Design the back disc of a vacuum cleaner's fan. It drives nine vanes and closes the air passage on the motor side.

- Speed 28,000 rpm; torque about 0.4 N·m.
- Shaft: 8 mm, with a flat 3.2 mm from its axis. The disc is clamped between two 24 mm faces.
- Each vane has four tabs, 0.8 mm thick and 2.7 mm long, which pass through the disc and are staked behind it. They lie on an arc of 52 mm radius, whose centre is 35 mm from the shaft's axis. Seen from the motor, they sit 97, 112, 127 and 142° clockwise from the outward line through that centre. The vanes repeat every 40° and end 61.5 mm from the axis.
- The housing leaves a radius of 75 mm.
- The tip speed should be at least 175 m/s, for suction.
- Damp air; low imbalance matters.
- One per machine, 100,000 a year.

Tip speed sets the diameter: 125 mm at 28,000 rpm gives 183 m/s and covers the vanes' ends by 1 mm.

At that speed the disc's own mass stresses the hole with about 0.825 × 2,700 × 183² = 75 MPa. Aluminium 5052-H32 yields at some 190 MPa and stands damp air, so a flat 1 mm sheet leaves a margin for the vanes' pull and the slots.

The disc is stamped. Shaft hole, slots and outline are cut in one stroke, so they run true to each other. The hole follows the shaft with 0.02 mm play all round, flat included, and the flat carries the torque.

That play lets the disc sit up to 0.02 mm off the axis. At 28,000 rpm, or 2,932 rad/s, balance grade G6.3 allows only 6.3 / 2,932 = 0.002 mm. So the whole rotor is run and balanced once the disc is clamped on the shaft, by trimming the disc's rim.

The 36 slots are 0.9 mm wide and 3.4 mm long. Their ends are round because they lie across the hoop stress, where sharp corners would start cracks. The extra length lets the tabs' square corners clear the round ends by about 0.1 mm lengthwise.

The model, in CadQuery:

```python
"""Impeller disc."""

from math import radians, sqrt
import cadquery as cq

SHAFT_D = 8
SHAFT_FLAT = 3.2
KEY_PLAY = 0.02
FAN_D = 125
DISC_T = 1
BLADE_T = 0.8
BLADES = 9
BLADE_R = 52
BLADE_OFF = 35
BLADE_FROM = -148
STAKES = (6, 21, 36, 51)
STAKE_ARC = 3
BLADE_PLACES = [
    cq.Location((0, 0, 0), (0, 0, 1), i * 360 / BLADES)
    * cq.Location((BLADE_OFF, 0, 0), (0, 0, 1), BLADE_FROM)
    for i in range(BLADES)
]


def keyed(grow):
    """The shaft's section, with its driving flat."""
    r = SHAFT_D / 2 + grow
    x = SHAFT_FLAT + grow
    y = sqrt(r**2 - x**2)
    return cq.Workplane("XY").moveTo(x, -y).lineTo(x, y).threePointArc((-r, 0), (x, -y)).close()


def stake_slots():
    """Round-ended, as they lie across the hoop stress."""
    places = [
        blade * cq.Location((0, 0, 0), (0, 0, 1), a) * cq.Location((BLADE_R, 0, 0))
        for blade in BLADE_PLACES
        for a in STAKES
    ]
    width = BLADE_T + 0.1
    length = BLADE_R * radians(STAKE_ARC) - 0.2 + width
    return cq.Workplane("XY").pushPoints(places).slot2D(length, width, 90)


disc = (
    cq.Workplane("XY")
    .circle(FAN_D / 2)
    .extrude(DISC_T)
    .cut(keyed(KEY_PLAY).extrude(DISC_T))
    .cut(stake_slots().extrude(DISC_T))
)

result = disc
```
